- One of a pair that holds a sloping plate, with a satellite on it, above a flat table. The two stand 70 mm apart, centre to centre.
- Datum: x = 0 is the table's turning axis, y = 0 its top. The plate's underside starts at x = 8.5, y = 0.3 and rises at 30 degrees.
- Table and plate are both 10 mm thick, with mortises 13.2 x 5.4 mm, their corners rounded to 1.6 mm, for tongues 10 mm wide and 5 mm thick. In the table these are at x = 86 and 133; in the plate, 95 mm up the slope from its start.
- M4 x 20 screws, in 4.3 mm holes, come up through the table at x = 66.5 and 116, and down through the plate 61 and 128 mm up the slope.
- Stay within x = 10 to 155.
- The satellite's 25 N acts at x = -9, outside the pair. A knock of 10 N may come 374 mm above the table.
- It should hardly be seen. Two a year, at low cost.

The weight acts in front of the wedge, so the rear screws are in tension. About the front end at x = 20 the knock gives 3.7 N m and the weight 0.7 N m. Shared by two wedges, that is about 19 N on each rear screw. A sideways knock is worse: 10 x 374 / 70 = 53 N lifts one wedge, or 27 N a screw, and the weight adds about 3 N.

Acrylic is poor at holding threads, so each screw runs into a T-slot with a loose M4 nut. The nut's face is chamfered to a round that may be only 5.9 mm across, so it bears on two shoulders with some 2 mm² each: 30 / 4 = 7.5 MPa. Tightening adds more: 0.1 N m pulls about 0.1 / (0.2 x 0.004) = 125 N, which makes at most 155 / 4 = 39 MPa. Acrylic stands about 100 MPa in compression, but a usual M4 torque would crush it, so tighten to 0.1 N m and no further. Slots 11.5 mm deep clear the screw's tip.

The tongues take the sideways push and set the position across the sheet. Along the sheet they have up to 0.8 mm of play each way, so there the screws set the position, to within 0.35 mm, and their clamping holds it. The tongues are 9.5 mm long and end below the far face of a 10 mm sheet.

The wedge starts at x = 20, where it is already 7 mm high, because a feather edge would chip. It ends at x = 147, 80 mm high. Between the front pair of slots about 8 mm of sheet remains.

Clear 5 mm sheet nearly vanishes from view. The laser cuts outline, tongues and slots in one pass, and the same piece serves both sides.

The model, in CadQuery:

```python
"""Wedge. Stands on y = 0 and carries the plate on its slope; nuts sit in its T-slots."""

import math
import cadquery as cq

PLATE = 160
LEAN = 30
PLATE_TOE = (8.5, 0.3)
WEDGE = 5
WEDGE_X = (20, 147)
WEDGE_SCREWS, WEDGE_TABS, PLATE_SCREWS, PLATE_TAB = (66.5, 116), (86, 133), (-19, 48), 15
TENON, T_SLOT, T_NUT, T_NUT_AT = (10, 9.5), (4.4, 11.5), (7.4, 3.6), 5.5
ALONG = (math.cos(math.radians(LEAN)), math.sin(math.radians(LEAN)))
SLOPE = cq.Plane(
    origin=(PLATE_TOE[0] + PLATE / 2 * ALONG[0], PLATE_TOE[1] + PLATE / 2 * ALONG[1], 0),
    xDir=(ALONG[0], ALONG[1], 0),
    normal=(0, 0, 1),
)

height = [PLATE_TOE[1] + (x - PLATE_TOE[0]) * math.tan(math.radians(LEAN)) for x in WEDGE_X]
wedge = (
    cq.Workplane("XY")
    .polyline([(WEDGE_X[0], 0), (WEDGE_X[1], 0), (WEDGE_X[1], height[1]), (WEDGE_X[0], height[0])])
    .close()
    .extrude(WEDGE)
)

# Tabs: two into the base, one into the plate
base_tabs = cq.Workplane("XY").pushPoints([(x, -TENON[1] / 2) for x in WEDGE_TABS]).rect(*TENON).extrude(WEDGE)
plate_tab = cq.Workplane(SLOPE).center(PLATE_TAB, TENON[1] / 2).rect(*TENON).extrude(WEDGE)
wedge = wedge.union(base_tabs).union(plate_tab)

# T-slots, running inward from the base and from the slope
for plane, screws, inward in ((cq.Plane.XY(), WEDGE_SCREWS, 1), (SLOPE, PLATE_SCREWS, -1)):
    slots = (
        cq.Workplane(plane)
        .pushPoints([(x, inward * T_SLOT[1] / 2) for x in screws])
        .rect(*T_SLOT)
        .extrude(WEDGE)
    )
    nuts = (
        cq.Workplane(plane)
        .pushPoints([(x, inward * (T_NUT_AT + T_NUT[1] / 2)) for x in screws])
        .rect(*T_NUT)
        .extrude(WEDGE)
    )
    wedge = wedge.cut(slots).cut(nuts)

result = wedge
```
